A robot's head turns on a vertical hollow spindle. One piece under the belt pulley must limit the turn and show a switch where straight ahead is. Radii count from the spindle's axis, heights from the pulley's underside.

- Pulley: 56.5 mm across its teeth, with two M3 threads in its underside at 23 mm radius, at right angles to straight ahead.
- Cables leave the spindle through a rounded mouth 31 mm across.
- Two fixed rubber buffers, 15 mm thick, hang at 50 mm radius, 77.7 degrees either side of straight ahead. They reach from 6 mm below to 8 mm above. Contact must come at 62 degrees.
- An inductive switch, 8 mm across, faces down at 46 mm radius, straight ahead, 1 mm above the underside.
- A hand may twist the head with 5 N m.
- 50 a year.

An inductive switch sees steel best, so the arm is mild steel, laser cut and zinc plated. Flat on the pulley's underside, it passes 1 mm below the switch without any bend.

The buffers set its width. Contact at 62 degrees leaves 50 × sin 15.7° = 13.5 mm between centre lines. Less half a buffer, that is 6 mm each side, so the arm is 12 mm wide. It reaches 57 mm out, past the switch and the buffers' middle.

At 5 N m the buffer pushes with 100 N. Over the 21 mm to the ring that bends the 3 mm thick arm with about 29 MPa.

The ring has a 33 mm hole, 1 mm clear of the cable mouth all round. Its rim stands 1 mm beyond the pulley, under the edge of the belt.

The model, in build123d:

```python
"""Stop arm. X points straight ahead; Z = 0 is the arm's own underside, 3 mm below the pulley's."""

import math
from build123d import *

SPINDLE_BORE = 25
SPINDLE_MOUTHS = (3, 1.5)  # the bore's lower and upper edges are rounded for the cables
BELT_PITCH = 3
PULLEY_TEETH = (60, 20)
PULLEY_SCREWS = [(0, 23), (0, -23)]
ARM_W = 12
ARM_T = 3
STOP_R = 50
CLEAR = {3: 3.4, 4: 4.5, 5: 5.5, 6: 6.6}
DOWN = (Align.CENTER, Align.CENTER, Align.MAX)


def holes(places, diameter, depth=None):
    """Holes in the part being built: through, or blind from each place along its -Z."""
    with Locations(list(places)):
        Cylinder(diameter / 2, depth or 60, align=DOWN if depth else Align.CENTER, mode=Mode.SUBTRACT)


PULLEY_R = [round(teeth * BELT_PITCH / math.pi - 0.76, 2) / 2 for teeth in PULLEY_TEETH]  # HTD 3M

with BuildPart() as arm:
    with BuildSketch() as outline:
        Circle(PULLEY_R[0] + 1)
        with Locations((STOP_R - 14, 0)):
            RectangleRounded(42, ARM_W, 3)
        Circle(SPINDLE_BORE / 2 + SPINDLE_MOUTHS[0] + 1, mode=Mode.SUBTRACT)
    extrude(amount=ARM_T)
    holes(PULLEY_SCREWS, CLEAR[3])

result = arm.part
```
